Two side plates of a robot's upper arm have to be held apart and in line with each other. Six equal parts do this in each arm, so 1,800 are needed a year.

- The plates' inner faces are 64 mm apart.
- Each plate has a round seat, 6.5 mm across and 1.5 mm deep, with a 4.5 mm hole behind it. An M4 x 12 button screw comes through 4.5 mm of plate.
- The seats must line up the shoulder bores of the two plates.
- Half of the shoulder's 36 N m reaches the second plate through the six, about 25 N sideways on each.
- Moving rods pass close by: keep within 7.5 mm across.
- The part is in plain view, indoors, and a wrench should be able to hold it.

At 1,800 a year this should be a simple bar part, so I start from 6 mm hexagon brass. It gives a wrench its flats, cuts and taps quickly, and needs no coating indoors. Across the corners it is 6.9 mm, inside the room allowed.

The length is 64 + 2 x 1.5 = 67 mm, so the ends stand on the floors of the seats and set the plates' spacing. To locate in a 6.5 mm seat, the corners are turned down to 6.46 mm over 2 mm at each end. That is 0.5 mm more than the seat's depth, so the full hexagon never touches the plate.

Each end has an M4 thread 9 mm deep; the screw uses 7.5 mm of it. With 25 N sideways and both ends held, the bending moment is 25 x 32 = 800 N mm. On the threaded section that is about 43 MPa, which is low for this brass.

The part in CadQuery (millimetres):

```python
"""Long standoff. The corners are turned off both ends, to make pilots."""

import math
import cadquery as cq

CORE = {3: 2.5, 4: 3.3, 5: 4.2, 6: 5, 8: 6.8}
DRILL_RUNOUT = 2.5  # core hole beyond a blind thread
SLIP = 0.02
GAP = 0.5  # from the plate's inner face to the full hexagon
UPPER_IN = 32
STANDOFF_AF, STANDOFF_THREAD = 6, 9
STANDOFF_SEAT_D, STANDOFF_SEAT_H = 6.5, 1.5  # the long standoffs are piloted in both plates, which lines up the shoulder bores
STANDOFF_PILOT_D, STANDOFF_PILOT_L = STANDOFF_SEAT_D - 2 * SLIP, STANDOFF_SEAT_H + GAP
LONG_STANDOFF_L = 2 * (UPPER_IN + STANDOFF_SEAT_H)


def standoff(length):
    bar = cq.Workplane("XY").polygon(6, 2 * STANDOFF_AF / math.sqrt(3)).extrude(length)
    for end in (">Z", "<Z"):
        bar = bar.faces(end).workplane().hole(CORE[4], STANDOFF_THREAD + DRILL_RUNOUT)
        bar = bar.faces(end).workplane().hole(4, STANDOFF_THREAD)
    return bar


bar = standoff(LONG_STANDOFF_L)
for z in (0, LONG_STANDOFF_L - STANDOFF_PILOT_L):
    bar = bar.cut(
        cq.Workplane("XY", origin=(0, 0, z))
        .circle(STANDOFF_AF)
        .circle(STANDOFF_PILOT_D / 2)
        .extrude(STANDOFF_PILOT_L)
    )

result = bar
```
